When the lifting carriage of a storage crane nears either end of its stroke, a photoelectric sensor on it has to see something fixed on the mast. Design that target; one goes at each end, so 24 a year.

The M12 sensor looks square at the mast's steel side wall, with its tip 50 mm away, and sees targets within about 20 mm. It must trip 6 mm before the carriage touches its rubber buffer, and stay tripped while the buffer gives up to 25 mm.

Guide rollers travel with the carriage. On one side their edge passes 14 mm from the sensor's axis, and their fittings come within 12 mm of the wall. On the other side there are 26 mm to the mast's corner. No load except an occasional knock. It must never shift once set.

The target has to stand out from the wall, be longer than the overrun and slip past the rollers. A small block does all three: 35 x 60 x 15 mm, cut from S235 plate and welded to the mast, so it cannot be knocked out of place.

It stands 35 mm out, which leaves 15 mm to the sensor's tip. That is inside its range, while the bare wall at 50 mm is not.

The 60 mm lie along the stroke. The sensor needs 6 mm of warning plus 25 mm of buffer travel, 31 in all, so 29 mm are left before it could run off the far end.

The 15 mm thickness is a little more than the 12 mm barrel. Centred on the sensor's axis, the flag has 6.5 mm to the rollers. It has no holes, since there is nothing to adjust.

The part in CadQuery (millimetres):

```python
"""Limit flag."""

import cadquery as cq

FLAG = (35, 60, 15)

result = cq.Workplane("XY").rect(*FLAG[:2]).extrude(FLAG[2])
```
